- Gives a light gate something to count, so that pupils can measure the speed of a 65 mm wheel. About 10 mm of travel per count is fine enough.
- Sits on the free end of the wheel's shaft: 5.4 mm round with 3.7 mm flats, the flats running from 10.2 to 18.2 mm from the drive's middle plane.
- A bracket's face is 12.2 mm from that plane.
- The car's deck lies above: underside 11.2 mm and top 14.2 mm over the shaft's axis, with foam glued on top. An opening through it spans 13.3 to 21.3 mm from the middle plane and 22 mm along the car.
- Screw nuts come within 19 mm of the axis.
- 160 rpm, no load, dusty air.
- Two per car, so 10,000 a year; must go on and come off by hand.

The wheel rolls 204 mm a turn, so 20 slots give a count every 10.2 mm.

A large disc allows wide slots. At 26 mm diameter it rises into the deck's opening and stays 1.2 mm below the foam. The slots are 1.3 mm wide and 3.4 mm long, centred on a 9.8 mm radius. At their inner ends 1.2 mm of web remains, enough to mould cleanly.

The part is flat, 2 mm thick, with no boss. It is moulded in ABS with the gate on its back. Black ABS also blocks the light between the slots.

The hole repeats the shaft's two flats but clears the shaft: it is 5.5 mm round and 3.9 mm across the flats. Only two ribs 0.5 mm wide on each flat grip, with 3.55 mm between them. They turn the disc without slip, and nothing but its own weight pulls on it. The grip of a plain hole, 0.05 mm tight all round, is not sure. Hole and shaft are both moulded and stray by about 0.05 mm each, so that fit runs from 0.05 mm loose, where the disc can slide off, to 0.15 mm tight. At 0.05 mm tight a plain hole presses with about 9 MPa on 32 mm², which at a friction of 0.25 takes 70 N to slide; at 0.15 mm it takes 210 N, too much by hand.

With the same scatter the ribs are 0.05 to 0.25 mm tight, and crush. The shaft's flats end square and would shave them, so a 45° cone, 5 mm wide at the face toward the drive, leads the ribs on; that face goes on first. The cone leaves about 1.7 mm of each rib's length, so the disc slides at 38 N at most (3.4 mm² x 45 MPa x 0.25).

CAD program (CadQuery, mm):

```python
"""Encoder disc.

z = 0 is the face toward the shaft's free end, 16.8 mm from the drive's middle plane; +z points to the drive.
"""

import cadquery as cq

SHAFT_D, SHAFT_FLATS = 5.4, 3.7  # the standard shaft end of TT gear motors
PLAY_D, PLAY_FLATS = 0.1, 0.2  # the hole clears the shaft
RIB_TIGHT, RIB_W, RIB_PITCH = 0.15, 0.5, 2.2  # only two ribs on each flat grip the shaft, and crush
LEAD_IN = 5  # width of the 45 degree cone that leads the ribs onto the shaft
DISC_D = 26
DISC_T = 2
DISC_SLOTS = 20


def double_d(d, flats, length):
    flat_sides = cq.Workplane("XY").rect(d + 1, flats).extrude(length)
    return cq.Workplane("XY").circle(d / 2).extrude(length).intersect(flat_sides)


disc = (
    cq.Workplane("XY")
    .circle(DISC_D / 2)
    .polarArray(DISC_D / 2 - 3.2, 0, 360, DISC_SLOTS)
    .rect(3.4, 1.3)
    .extrude(DISC_T)
    .cut(double_d(SHAFT_D + PLAY_D, SHAFT_FLATS + PLAY_FLATS, DISC_T))
)

# crush ribs, with their lead-in on the face toward the drive
ribs = (
    cq.Workplane("XY")
    .rarray(RIB_PITCH, SHAFT_FLATS - RIB_TIGHT + 1, 2, 2)
    .rect(RIB_W, 1)
    .extrude(DISC_T)
)
lead_in = cq.Solid.makeCone(
    LEAD_IN / 2 - 0.8, LEAD_IN / 2 + 0.8, 1.6, pnt=cq.Vector(0, 0, DISC_T - 0.8)
)
disc = disc.union(ribs).cut(cq.Workplane(obj=lead_in))

result = disc
```
